A water turbine in a pool cleaner needs a bearing for the far end of its steel shaft.

Measured from the chamber wall's inner face, positive into the chamber:
- The wall is 2.4 mm thick and made in two halves, which close round a 7 mm hole.
- The shaft's end is 3 mm across and reaches from +3.2 to −1.0. At +3.2 the rotor's hub begins.
- The rotor's vanes sweep everything outside a radius of 18 mm.

Conditions: up to about 5 N sideways, up to 950 rpm, in water with fine grit and no grease. The chamber is under suction, up to 0.3 bar below the pool outside, and no water should leak in along the shaft. We need 100,000 a year.

If the shaft ran in the split wall itself, it would cross a seam, and water could leak in beside it. A separate blind bush avoids both. Acetal runs on steel in water without grease.

The barrel is 7 mm across and 2.4 mm long, so it fills the hole and ends flush with the outside; the two halves hold it. A wall of 2.4 mm gives too short a bearing, so a flange, 10 mm across and 3 mm thick, carries the bore on into the chamber. It stays well inside the vanes and leaves 0.2 mm to the rotor's hub, which it also serves as a thrust face.

The bore is 3.2 mm and 4.4 mm deep, with a lead-in. The shaft's tip stops 0.4 mm short of its end, and 1 mm of material closes it. At 5 N the bearing pressure is 5 / (3 × 4.0) = 0.4 MPa.

The model, in build123d:

```python
"""Bush."""

import functools
from math import radians, tan
from build123d import *

WALL = 2.4
DRAFT = 1
RIB_DRAFT = 0.6
PLAY = 0.2  # on the diameter of a running fit
LEAD = 0.4  # lead-in chamfers
TIP_D = 3
BUSH_D, BUSH_FLANGE, BUSH_DEPTH = 7, (10, 3), 4.4


def lean(height, angle=DRAFT):
    return height * tan(radians(angle))


CUT = Mode.SUBTRACT


def post(d, z0, z1, at=(0, 0), angle=RIB_DRAFT):
    """A round of diameter d at z0 that narrows toward z1; with a negative angle it widens."""
    plane = Plane((*at, z0), x_dir=(1, 0, 0), z_dir=(0, 0, z1 - z0))
    if not angle:
        return Solid.make_cylinder(d / 2, abs(z1 - z0), plane)
    return Solid.make_cone(d / 2, d / 2 - lean(abs(z1 - z0), angle), abs(z1 - z0), plane)


def mouth(d, z, way, at=(0, 0)):
    """The lead-in of a hole that runs from z along way."""
    return post(d + 2 * LEAD, z, z + way * 1.5 * LEAD, at, 45)


def turned(*points):
    """A solid of revolution about Z from its half section (r, z)."""
    return Solid.revolve(Face(Wire.make_polygon([(r, 0, z) for r, z in points])), 360, Axis.Z)


@functools.cache
def make_bush():
    """A blind bush; z = 0 is the back of its flange."""
    flange_d, flange_t = BUSH_FLANGE
    with BuildPart() as bush:
        add(turned((0, -WALL), (BUSH_D / 2, -WALL), (BUSH_D / 2, 0), (flange_d / 2, 0), (flange_d / 2, flange_t), (0, flange_t)))
        add([post(TIP_D + PLAY, flange_t, flange_t - BUSH_DEPTH, angle=0), mouth(TIP_D + PLAY - LEAD / 2, flange_t, -1)], mode=CUT)
    return bush.part


result = make_bush()
```
